- Moves sea water through a suction sampler: about 3.5 l/s against 0.17 bar, at 3,000 rpm and 0.43 N m. The motor is rated 0.5 N m (1 N m peak).
- Runs in a round shroud of 81.2 mm bore. Water enters at the front through a 64 mm opening and leaves sideways near the back.
- Shaft: 10 mm. At the back, the hub bears on a washer of 20 mm diameter; this face is the datum.
- A cross pin of 3 x 20 mm, centred 3 mm ahead of the datum, drives it.
- In front, a nut with a 16 mm washer holds it. The shaft's shoulder stops that washer 45.7 mm from the datum.
- Throttled, the pump makes 0.2 bar, which pushes the impeller forward with about 100 N.
- Sea water to 500 m. A screen keeps animals out, but not sand.
- Six a year.

Six a year can't carry a mould, and this shape would need a complex one: seen from the front, the five blades overlap by about 1 mm at the hub, though at 30 mm radius each covers only 36 mm of a 37.7 mm spacing. Sintered PA12 has no such limit and doesn't corrode.

The blades flatten from about 22 degrees at the hub to 13 at the tip, as the speed rises with radius. They thin from about 3.6 mm to under 3 and are trimmed to 80 mm, which leaves a gap of 0.6 mm in the shroud. The hub widens from 36 mm at the inlet to 52 at the outlet.

The hub is 46 mm long, 0.3 more than the shaft allows, so the nut squeezes it tight before its washer meets the shoulder.

A slot 3.2 wide and 5 deep across the back takes the pin. The pin's front lies 4.5 mm from the datum, so a slot of just that depth would leave no room ahead of it, and the nut's squeeze would load the pin as well as the washer. The further 0.5 mm keeps the pin clear, as the whole hub is squeezed by only 0.3. At 1 N m each projecting end presses with about 67 N on 15 mm², or 4.4 MPa, which nylon bears. Flow and pressure are still to be measured.

CAD program (build123d, mm):

```python
"""Impeller."""

from collections import namedtuple
from math import cos, radians, sin
from build123d import *

DOWN = (0, 0, -1)
PORT = (1, 0, 0)
BASE = (Align.CENTER, Align.CENTER, Align.MIN)
PITCH = {3: 0.5, 4: 0.7, 5: 0.8, 6: 1, 8: 1.25, 10: 1.5, 12: 1.5, 20: 1.5}  # M12 and M20 are fine, as on cable glands
DOWEL = 3
Drilled = namedtuple("Drilled", "kind d depth at way")  # kind: drill, flat, ream, tap or tap through


def holes(kind, d, depth, spots):
    return [Drilled(kind, d, depth, Vector(at), Vector(way)) for at, way in spots]


def polar(radius, angle):
    return radius * cos(radians(angle)), radius * sin(radians(angle))


def on_top(z, points, way=DOWN):
    return [((x, y, z), way) for x, y in points]


HUB_AT, HUB_L, HUB_D, PIN_AT = 73, 46, 38, 76  # HUB_AT and PIN_AT: places along the shaft, the pin 3 ahead of the datum; HUB_L: the hub's length; HUB_D: a default, not used here
IMPELLER_D, IMPELLER_HUB, IMPELLER_BLADE = 80, (52, 36), [(14, 26, 28, 4), (30, 40, 16, 3.2), (42, 50, 12, 2.6)]  # at 3000 rpm and 0.43 N m: 3.5 l/s against 0.17 bar, 0.2 bar throttled


def drill(table):
    """Cuts a table of holes in the part being built; under a blind thread the core hole runs two pitches on."""
    for h in table:
        with Locations(Plane(h.at, z_dir=h.way)):
            Cylinder(h.d / 2, h.depth, align=BASE, mode=Mode.SUBTRACT)
            if h.kind == "tap":
                Cylinder((h.d - PITCH[h.d]) / 2, h.depth + 2 * PITCH[h.d], align=BASE, mode=Mode.SUBTRACT)


def screw_propeller(rows, count, hand, hub=(HUB_D, HUB_D - 6)):
    with BuildPart() as blade:
        for radius, chord, angle, thickness in rows:
            with BuildSketch(Plane((radius, 0, HUB_L * 0.58), x_dir=(0, *polar(1, hand * angle)), z_dir=PORT)):
                with BuildLine():
                    ThreePointArc((-chord / 2, 0.5), (0, thickness / 2, 0), (chord / 2, 0.5))
                    Line((chord / 2, 0.5), (chord / 2, -0.5))
                    ThreePointArc((chord / 2, -0.5), (0, -thickness / 2, 0), (-chord / 2, -0.5))
                    Line((-chord / 2, -0.5), (-chord / 2, 0.5))
                make_face()
        loft()
    with BuildPart() as propeller:
        Cone(hub[0] / 2, hub[1] / 2, HUB_L, align=BASE)
        with PolarLocations(0, count, 90 * hand):
            add(blade.part)
        drill(holes("drill", 10.2, HUB_L, on_top(HUB_L, [(0, 0)])))
        Box(hub[0] + 2, DOWEL + 0.2, PIN_AT - HUB_AT + DOWEL / 2 + 0.5, align=BASE, mode=Mode.SUBTRACT)  # takes the drive pin, with 0.5 of room ahead of it
    return propeller.part


with BuildPart() as impeller:
    add(screw_propeller(IMPELLER_BLADE, 5, 1, IMPELLER_HUB))
    Cylinder(IMPELLER_D / 2, 3 * HUB_L, mode=Mode.INTERSECT)

result = impeller.part
```
